We need 500 pieces a year that join a gripper to a robot's tool flange. Put the datum in the middle of the flange's face, z toward the robot.

The flange has a round pilot, 63 mm across and 6 mm high behind its face, inside a skirt of 73 mm bore that begins at z = 2.5 and runs toward the robot to z = 6. Four M6 threads lie on a 50 mm circle, first at 45°, and a 6 mm dowel hole at (25, 0).

The gripper's top lies at z = −12. It has a pocket 70 × 16 mm along x, 12 mm deep, with 5.5 mm corner radii. Two M4 screws come through the gripper's side along y, at x = ±29, z = −19, with 16 mm under the head and 12.5 mm of body in their way less a 6 mm counterbore.

Gripper and load weigh up to 5 kg, centred at most 240 mm below the flange. The gripper must come off without loosening the M6 screws. Oil and coolant are present.

The gripper covers the M6 screws, so two separate connections are needed: one upward to the robot, one sideways to the gripper. The hanging load gives only 5 × 9.81 × 0.24 = 12 Nm at rest, so aluminium 6061-T6 is enough. It is milled and black anodised.

The upper side is a disc 72 mm across and 12 mm thick. A rim 5 mm high reaches round the flange's pilot with a 63.05 mm recess and fits inside the 73 mm skirt. Four counterbores, 11 mm wide and 6.5 mm deep, sink the M6 heads below the gripper's seat. A pressed 6 mm dowel fixes the angle.

Below stands a tongue of 69.95 × 15.95 mm. It slides into the pocket with 0.05 mm of play and takes the twist, so the M4 screws only have to keep the gripper on. Their threads go right through the tongue. It is 11.7 mm high, so the gripper seats on the disc and not on the tongue's end.

The model, in OpenSCAD:

```openscad
// Adapter. ISO 9409-1-50 on one side, a tongue for the gripper's body on the other.

$fn = 96;
eps = 0.01;

EDGE = 0.5;
PRESS = 0.02;  // a dowel in its reamed hole
CLEAR = 6.6;  // M6
TOOL_PCD = 50;
TOOL_PILOT = 63;
TOOL_PILOT_H = 6;
TOOL_DOWEL = 6;
ADAPTER_D = 72;
ADAPTER_T = 12;
TONGUE = [70, 16, 12];
CROSS_X = 29;
CROSS_Z = -19;
SLIDE = 0.05;
CROSS_SCREW = 4;
GRIP_TOP = -ADAPTER_T;
TONGUE_R = 5.5;

// A half section of (radius, height) corners.
module adapter_profile() {
    lip = TOOL_PILOT_H - 1;
    recess = (TOOL_PILOT + SLIDE) / 2;  // the pilot keeps the standard's size, so the recess has the play
    r = ADAPTER_D / 2;
    polygon([
        [0, GRIP_TOP], [r, GRIP_TOP],
        [r, lip - EDGE], [r - EDGE, lip],
        [recess + EDGE, lip], [recess, lip - EDGE],
        [recess, 0], [0, 0]
    ]);
}

module tongue_outline() {
    offset(r = TONGUE_R)
        square([TONGUE.x - SLIDE - 2 * TONGUE_R, TONGUE.y - SLIDE - 2 * TONGUE_R], center = true);
}

module tongue() {
    foot = GRIP_TOP - TONGUE.z + 0.3;
    translate([0, 0, foot])
        linear_extrude(GRIP_TOP - foot + eps)
            tongue_outline();
}

module bolt_holes() {
    for (angle = [45 : 90 : 315])
        rotate([0, 0, angle])
            translate([TOOL_PCD / 2, 0, GRIP_TOP - 0.5]) {
                cylinder(d = CLEAR, h = ADAPTER_T + 1);
                cylinder(d = 11, h = 6.5 + 0.5);
            }
}

// Threads at their major diameter.
module cross_holes() {
    for (x = [-CROSS_X, CROSS_X])
        translate([x, 0, CROSS_Z])
            rotate([90, 0, 0])
                cylinder(d = CROSS_SCREW, h = TONGUE.y + 1, center = true);
}

// A blind end with the drill's point.
module dowel_hole() {
    r = (TOOL_DOWEL - PRESS) / 2;
    depth = 7;
    translate([TOOL_PCD / 2, 0, 0])
        rotate_extrude()
            polygon([[0, 0.5], [0, -depth - r * tan(20)], [r, -depth], [r, 0.5]]);
}

difference() {
    union() {
        rotate_extrude($fn = 240) adapter_profile();
        tongue();
    }
    bolt_holes();
    cross_holes();
    dowel_hole();
}
```
